Spring drives in a medium-voltage switchgear unit need a pin that joins a spring's guide rod to a pair of levers and lets the guide swing as the levers turn. The levers are 5 mm plates, held 13 mm apart by their shaft, with reamed 10 mm holes; between them sits the guide's eye, 12 mm thick with a bore of 12.1 mm. The strongest spring has 60 N/mm and is pressed in by 45.5 mm, which makes 2.7 kN, and in one place the pin's middle runs into a shock absorber instead, which takes 30 J over 10 of its 12 mm, or 3 kN. Each unit holds eight pins, 8,000 a year, in greased drives at -25 to 40 °C that must survive the shock of every operation.

The pin must carry up to 3 kN between two plates and must not work its way out under shock. I make it thicker in the middle: 12 mm over a length of 13 mm, with a 9.92 mm end of 5 mm on each side. The shoulders cannot enter the 10 mm holes, so once the second lever is on, the pin is captive without clips or grooves. The ends finish flush with the levers' outer faces.

The middle fits the eye with 0.1 mm of play, and the ends fit the levers with 0.08 mm, part of which the zinc takes up.

The worst bending comes from the shock absorber, if it touches at one point: with the levers' middles 18 mm apart, 3,000 × 18/4 = 13.5 N m, or 80 MPa in the 12 mm section. That is low. Quenched and tempered 42CrMo4 is there for the blows and the rubbing in the eye.

All its steps are round one axis, so the pin is simply turned from bar, with 0.5 mm chamfers that help it into the holes.

The part in build123d (millimetres):

```python
"""Toggle pin."""

import math
from build123d import *

SLIP = 0.08
LEVER_T = 5
SPACER_L = 13
PIN_D = 10
EYE_D = 12


def outline(corners):
    """A sketch through corners (a, b) or (a, b, radius)."""
    points, runs = [Vector(*c[:2]) for c in corners], []
    for k, corner in enumerate(corners):
        here = points[k]
        if len(corner) < 3 or not corner[2]:
            runs.append([here])
            continue
        back, on = (points[k - 1] - here).normalized(), (points[(k + 1) % len(points)] - here).normalized()
        half, radius = math.acos(back.dot(on)) / 2, corner[2]
        reach = radius / math.tan(half)
        runs.append([here + back * reach, here + (back + on).normalized() * (radius / math.sin(half) - radius), here + on * reach])
    with BuildSketch(mode=Mode.PRIVATE) as sketch:
        with BuildLine():
            for run, after in zip(runs, runs[1:] + runs[:1]):
                if len(run) == 3:
                    ThreePointArc(*run)
                Line(run[-1], after[0])
        make_face()
    return sketch.sketch


def spun(profile, mode=Mode.ADD):
    """Revolves corners (radius, z) about z."""
    revolve(Plane.XZ * outline(profile), Axis.Z, mode=mode)


def turned(start, steps, bore=0, edge=0.5):
    """A stepped round along z with chamfered ends; each step is (diameter, the z at which it ends)."""
    profile, z = [], start
    for d, end in steps:
        profile += [(d / 2, z), (d / 2, end)]
        z = end
    first, last = profile[0][0], profile[-1][0]
    if edge:
        profile = [(first - edge, start), (first, start + edge), *profile[1:-1], (last, z - edge), (last - edge, z)]
    spun([(bore / 2, start), *profile, (bore / 2, z)])


start = 0
steps = [(PIN_D - SLIP, LEVER_T), (EYE_D, LEVER_T + SPACER_L), (PIN_D - SLIP, 2 * LEVER_T + SPACER_L)]
bore = 0
edge = 0.5

with BuildPart() as part:
    turned(start, steps, bore, edge)

result = part.part
```
